Six a year, for a walking robot: the link between the body and each leg. Datum: the upright swing axis, x outboard, z up, in mm.

The body's servo gives a 24 diameter horn, face at z 30, four M3 on a 16 circle. Opposite is a 4 mm shoulder screw in a flanged bush, 7 outside, seated z −29 to −35. The body between them reaches z 22, −27.5 at the screw, and 19 outboard. Its stop lug, 20° wide, stands from radius 17 outward, opposite the middle of the swing: straight inboard at the two middle legs, 35° off that at the four corner legs. Allow 90° of swing, which at the corners reaches 80° from outboard, past a body 24 thick.

This part carries the lift servo: axis along y at x 44, z −10; case 40 × 20 × 36, axis 10 off centre, flange 54 long, holes 48 × 10. The thigh's fork straddles it, 58 between its pads, and swings outboard. The horn faces +y; opposite, the fork turns on a like shoulder screw, 4 × 12 with an M3 end, which this part holds in a brass insert 8 long. Two leads 3.6 thick pass up that side. At its upper limit the thigh presses on the outer face, x 56, at z 26 to 32.

Peaks: 6 N·m lift, 4.5 N·m swing, 154 N from the thigh (the lift's 6 N·m at 39 mm). Splashed.

The part joins two crossed axes and houses a servo, which would take many setups to mill. It is sintered in PA12, with the bush seat and the lift pivot reamed.

A jaw 58 mm high slides over the swing servo from outboard until the horn stops in a slot 1 mm deep. The jaw's arms are 6 mm thick, hollowed from inside to a 1.2 mm skin. The lower arm's hollow opens upward and would hold about 7 ml of splash, so a 10 mm hole drains it through that skin, at x 20, y 0. A 4 mm hole might not: surface tension can hold some 6 mm of water over it, and hollow and skin together are 6 deep. Over 10 mm it can hold less than 1, and the skin alone is 1.2.

The lift servo stands upright. Lying outward, its flange would reach 37 mm past the lift axis, where the thigh moves. Upright, it fits a box 24 mm deep, 44 wide and 70 tall.

Two ears on the lower arm reach radius 24, with flanks 125° from the leg's direction; that gives 45° each way to the lug. They are solid where they strike: 4.5 N·m at 20.5 mm is 220 N.

The lift pivot's boss stands on a ribbed deck tied to the walls. A small bridge on one side takes a cable tie.

The part in FreeCAD (millimetres):

```python
"""Hip block. A jaw over the swing servo, with the lift servo upright behind a window in its outer face. The lower arm has two ears, between which the body's lug stands."""

import math
import FreeCAD as App
import Part
from FreeCAD import Vector

WALL, SKIN, EDGE_R, LEAD_IN = 1.5, 1.2, 2, 0.5
PILOT, CLEAR = 2.3, 3.4  # for 2.9 tapping screws; M3 clearance
SERVO_L = 40
SERVO_OFFSET = 10
FLANGE_Z = 13
FLANGE_SPOTS = [(SERVO_OFFSET + x, y) for x in (-24, 24) for y in (-5, 5)]
SPLINE_D = 6
HORN_D = 24
HORN_TOP = 30
HORN_PCD = 16
HORN_SPOTS = [(HORN_PCD / 2 * math.cos(a), HORN_PCD / 2 * math.sin(a)) for a in (math.radians(45 + 90 * k) for k in range(4))]
GROMMET_W, GROMMET_OUT, GROMMET_Z = 5, 1.5, -11
POCKET_L, POCKET_W, LEDGE_T = 41, 20.5, 7
ROOM_NEAR, ROOM_FAR = 17.5, 37.5  # from the axis
HOUSING_W, HOUSING_H = 44, 24
ROOM_W = HOUSING_H - 2 * SKIN
LEAD_D = 3.6
LEAD_GROOVE = 4.4
LEAD_WINDOW = (13, 10)
LEAD_WINDOW_R = 3
BRIDGE_L, BRIDGE_T, TUNNEL_W, TUNNEL_H = 7, 1.5, 3.4, 1.5  # a tie runs under a bridge, on which the leads lie
JAW, HORN_PAD_D, DISH_D, DISH_Z = 29, 28, 23, 33
BUSH_D = 7
BUSH_L = 6
BUSH_FLANGE_T = 1
BUSH_PAD_D = 13
END_PLAY = 0.5
PIVOT_D = 4
PIVOT_L = 12
PIVOT_HEAD_Z, PIVOT_INSERT_L = JAW + BUSH_L + END_PLAY, 8
PIVOT_BOSS_D, PIVOT_BOSS_END = 9, JAW - BUSH_FLANGE_T - END_PLAY
PIVOT_SEAT = PIVOT_L - PIVOT_HEAD_Z + PIVOT_BOSS_END
PIVOT_BOSS_L = PIVOT_SEAT + PIVOT_INSERT_L
SADDLE_L, SADDLE_TOP, SADDLE_RIB = 20, PIVOT_BOSS_L - PIVOT_BOSS_END, 2
HIP_HALF, HIP_NOSE, HIP_WINDOW_R, LIFT_X, LIFT_DROP = 35, 16, 6, 44, 10
FORK_OUT = 39
SEAM_W, SEAM_DEPTH = 0.8, 0.4
EAR_R = 24
EAR_PAD = 10
DRAIN_D, DRAIN_X = 10, 20  # so wide that surface tension can't hold the water back
LUG_HALF = 10
TRAVEL = 90
X, Y, Z = Vector(1, 0, 0), Vector(0, 1, 0), Vector(0, 0, 1)
LIFT_AXIS = App.Placement(Vector(LIFT_X, 0, -LIFT_DROP), App.Rotation(X, -90))  # the lift axis is this frame's Z; its Y points down
LIFT_SEAT = LIFT_AXIS * App.Placement(Vector(), App.Rotation(Z, -90))
HIP_BRIDGE = Vector(40, -HOUSING_W / 2, 28)


def block(length, width, height, x=0, y=0, z=0):
    """A box that stands on z, centred on x and y."""
    return Part.makeBox(length, width, height, Vector(x - length / 2, y - width / 2, z))


def rounded(box, axis, radius):
    """The box with its four edges along the axis rounded."""
    edges = [e for e in box.Edges if abs(e.tangentAt(e.FirstParameter).dot(axis)) > 0.99]
    return box.makeFillet(radius, edges)


def bore(d, depth):
    """A hole from z = 0 down, with its lead-in."""
    hole = Part.makeCylinder(d / 2, depth, Vector(0, 0, -depth))
    return hole.fuse(Part.makeCone(d / 2, d / 2 + LEAD_IN, LEAD_IN, Vector(0, 0, -LEAD_IN)))


def polar(radius, angle):
    return radius * math.cos(math.radians(angle)), radius * math.sin(math.radians(angle))


def bridge(leads):
    """Carries so many leads side by side along X, over a tunnel for their tie."""
    width, height = leads * LEAD_D, TUNNEL_H + BRIDGE_T
    arch = Part.makeBox(width, height, BRIDGE_L, Vector(-width / 2, -height, -BRIDGE_L / 2))
    edges = [e for e in arch.Edges
             if abs(e.CenterOfMass.y + height) < 0.01 and abs(abs(e.CenterOfMass.z) - BRIDGE_L / 2) < 0.01]
    arch = arch.makeFillet(BRIDGE_T, edges)
    return arch.cut(Part.makeBox(width, TUNNEL_H, TUNNEL_W, Vector(-width / 2, -TUNNEL_H, -TUNNEL_W / 2)))


def servo_room(near):
    """The room for a servo: open on the horn side, with two ledges for its flange, a groove through the near one for its grommet and lead,
    and under the servo a saddle: a deck on crossed ribs, which ties the pivot's boss to both side walls."""
    floor, length, middle = HOUSING_W / 2 - WALL, near + ROOM_FAR, (ROOM_FAR - near) / 2
    room = block(length, POCKET_W, floor + HOUSING_W / 2, middle, 0, -floor)
    room = room.fuse(block(length, ROOM_W, floor + FLANGE_Z - LEDGE_T, middle, 0, -floor)).removeSplitter()
    for span, depth in ((length, WALL), (ROOM_NEAR + ROOM_FAR, LEDGE_T)):
        z = FLANGE_Z - depth
        ledge = block(span, POCKET_W, depth, ROOM_FAR - span / 2, 0, z)
        ledge = ledge.cut(block(POCKET_L, POCKET_W, depth, SERVO_OFFSET, 0, z))
        ledge = ledge.cut(block(POCKET_L + 2 * GROMMET_OUT, GROMMET_W + LEAD_IN, depth, SERVO_OFFSET, 0, z))
        ledge = ledge.cut(block(2 * near, LEAD_GROOVE, depth, 0, 0, z))
        for x, y in FLANGE_SPOTS:
            ledge = ledge.cut(Part.makeCylinder(PILOT / 2, depth, Vector(x, y, z)))
        room = room.cut(ledge)
    wires = []
    for inset in (0, LEAD_IN):
        x, y, z = POCKET_L / 2 + LEAD_IN - inset, POCKET_W / 2 - inset, FLANGE_Z - inset
        corners = [(-x, -y), (x, -y), (x, y), (-x, y), (-x, -y)]
        wires.append(Part.makePolygon([Vector(SERVO_OFFSET + a, b, z) for a, b in corners]))
    room = room.fuse(Part.makeLoft(wires, True, True)).removeSplitter()
    room = room.cut(block(SADDLE_L, ROOM_W, SKIN, 0, 0, SADDLE_TOP - SKIN))
    room = room.cut(block(SADDLE_RIB, ROOM_W, floor + SADDLE_TOP, 0, 0, -floor))
    room = room.cut(block(SADDLE_L, SADDLE_RIB, floor + SADDLE_TOP, 0, 0, -floor))
    return room


def seat_servo(piece, place, near=ROOM_NEAR):
    """Cuts a servo's room into the piece, and adds the boss of the opposite pivot: one bore holds the screw's shoulder and the brass insert on which it seats."""
    piece = piece.cut(servo_room(near).transformed(place.toMatrix()))
    boss = Part.makeCylinder(PIVOT_BOSS_D / 2, PIVOT_BOSS_L, Vector(0, 0, -PIVOT_BOSS_END))
    piece = piece.fuse(boss.transformed(place.toMatrix())).removeSplitter()
    mouth = place * App.Placement(Vector(0, 0, -PIVOT_BOSS_END), App.Rotation(X, 180))
    return piece.cut(bore(PIVOT_D, PIVOT_BOSS_L).transformed(mouth.toMatrix()))


def lead_window():
    """A round-cornered window through a wall from x = 0 to -WALL, in line with a servo's grommet. Its plug passes it."""
    width, height = LEAD_WINDOW
    return rounded(block(WALL, width, height, -WALL / 2, 0, GROMMET_Z - height / 2), X, LEAD_WINDOW_R)


def jaw_seats():
    """What the jaw's arms lose: the slot that pilots the horn, its screw holes and dish, and the seat of the bush."""
    r = HORN_D / 2 + 0.15
    a, b, c, d = Vector(0, r, JAW), Vector(-HORN_D, r, JAW), Vector(-HORN_D, -r, JAW), Vector(0, -r, JAW)
    slot = Part.Wire([
        Part.LineSegment(a, b).toShape(),
        Part.LineSegment(b, c).toShape(),
        Part.LineSegment(c, d).toShape(),
        Part.Arc(d, Vector(r, 0, JAW), a).toShape(),
    ])
    seats = Part.Face(slot).extrude(Vector(0, 0, HORN_TOP - JAW))
    holes = [Part.makeCylinder(SPLINE_D / 2, DISH_Z - HORN_TOP, Vector(0, 0, HORN_TOP))]
    holes += [Part.makeCylinder(CLEAR / 2, DISH_Z - HORN_TOP, Vector(x, y, HORN_TOP)) for x, y in HORN_SPOTS]
    dish = Part.makeCylinder(DISH_D / 2, FORK_OUT - DISH_Z, Vector(0, 0, DISH_Z))
    return seats.multiFuse(holes + [dish, bore(BUSH_D, BUSH_L).translated(Vector(0, 0, -JAW))])


def plan(end, inset, z, height):
    """The block's outline, moved inward by the inset and cut off at x = end, from z up."""
    r, side, flat = HIP_NOSE - inset, HOUSING_W / 2 - inset, HOUSING_W / 2 - HIP_NOSE
    k = r * math.sqrt(0.5)
    p = [Vector(x, y, z) for x, y in ((end, -side), (end, side), (0, side), (-r, flat), (-r, -flat), (0, -side))]
    outline = Part.Wire([
        Part.LineSegment(p[0], p[1]).toShape(),
        Part.LineSegment(p[1], p[2]).toShape(),
        Part.Arc(p[2], Vector(-k, flat + k, z), p[3]).toShape(),
        Part.LineSegment(p[3], p[4]).toShape(),
        Part.Arc(p[4], Vector(-k, -flat - k, z), p[5]).toShape(),
        Part.LineSegment(p[5], p[0]).toShape(),
    ])
    return Part.Face(outline).extrude(Vector(0, 0, height))


front, back, ear = LIFT_X + HOUSING_H / 2, LIFT_X - HOUSING_H / 2, 180 - TRAVEL / 2 - LUG_HALF
arm = HIP_HALF - JAW
base = Vector(0, 0, -HIP_HALF)

# the lower arm, with its ears
eared = plan(front, 0, -HIP_HALF, arm).fuse(Part.makeCylinder(EAR_R, arm, base))
gap = Part.makePolygon([Vector(x, y, -HIP_HALF) for x, y in ((0, 0), polar(2 * EAR_R, ear), polar(2 * EAR_R, -ear), (0, 0))])
eared = eared.cut(Part.Face(gap).extrude(Vector(0, 0, arm)))
eared = eared.fuse(Part.makeCylinder(HIP_NOSE, arm, base)).removeSplitter()

part = plan(front, 0, -JAW, HIP_HALF + JAW).fuse(eared).removeSplitter()
edges = [e for e in part.Edges
         if abs(e.CenterOfMass.x - front) < 0.01 and abs(abs(e.CenterOfMass.z) - HIP_HALF) < 0.01]
part = part.makeFillet(EDGE_R, edges)
part = part.cut(rounded(block(2 * back, HOUSING_W, 2 * JAW, 0, 0, -JAW), Y, 2))

# the hollows of the arms
depth = arm - SKIN
hollow = plan(back - 2, WALL, JAW, depth)
part = part.cut(hollow.cut(Part.makeCylinder(HORN_PAD_D / 2, depth, Vector(0, 0, JAW))))
low = Vector(0, 0, -JAW - depth)
start = -HIP_NOSE / 2  # within the ears' pads
hollow = Part.makeBox(back - 2 - start, HOUSING_W - 2 * WALL, depth, Vector(start, WALL - HOUSING_W / 2, low.z))
hollow = hollow.fuse(Part.makeCylinder(HIP_NOSE - WALL, depth, low)).removeSplitter()
hollow = hollow.cut(Part.makeCylinder(BUSH_PAD_D / 2, depth, low))
for x, y in (polar(EAR_R, ear), polar(EAR_R, -ear)):  # the ears are solid where they strike
    hollow = hollow.cut(Part.makeCylinder(EAR_PAD, depth, Vector(x, y, low.z)))
part = part.cut(hollow)
# the lower arm's hollow opens upward, and drains here
part = part.cut(Part.makeCylinder(DRAIN_D / 2, 2 * SKIN, Vector(DRAIN_X, 0, -HIP_HALF)))

part = part.cut(block(POCKET_W, HOUSING_W - 2 * WALL, HIP_HALF - WALL + LIFT_DROP - ROOM_FAR, LIFT_X, 0, ROOM_FAR - LIFT_DROP))
near = HIP_HALF - WALL - LIFT_DROP
part = seat_servo(part, LIFT_SEAT, near)
part = part.cut(lead_window().transformed((LIFT_SEAT * App.Placement(Vector(-near, 0, 0), App.Rotation())).toMatrix()))
window_t = (HOUSING_H - POCKET_W) / 2
window = Part.makeBox(window_t, HOUSING_W + HIP_WINDOW_R, SERVO_L, Vector(front - window_t, SADDLE_TOP, -SERVO_L / 2))
part = part.cut(rounded(window, X, HIP_WINDOW_R))
part = part.cut(block(SEAM_W, HOUSING_W, SEAM_DEPTH, back, 0, HIP_HALF - SEAM_DEPTH))
part = part.fuse(bridge(2).translated(HIP_BRIDGE)).removeSplitter()
part = part.cut(jaw_seats())

result = part.removeSplitter()
Part.show(result)
```
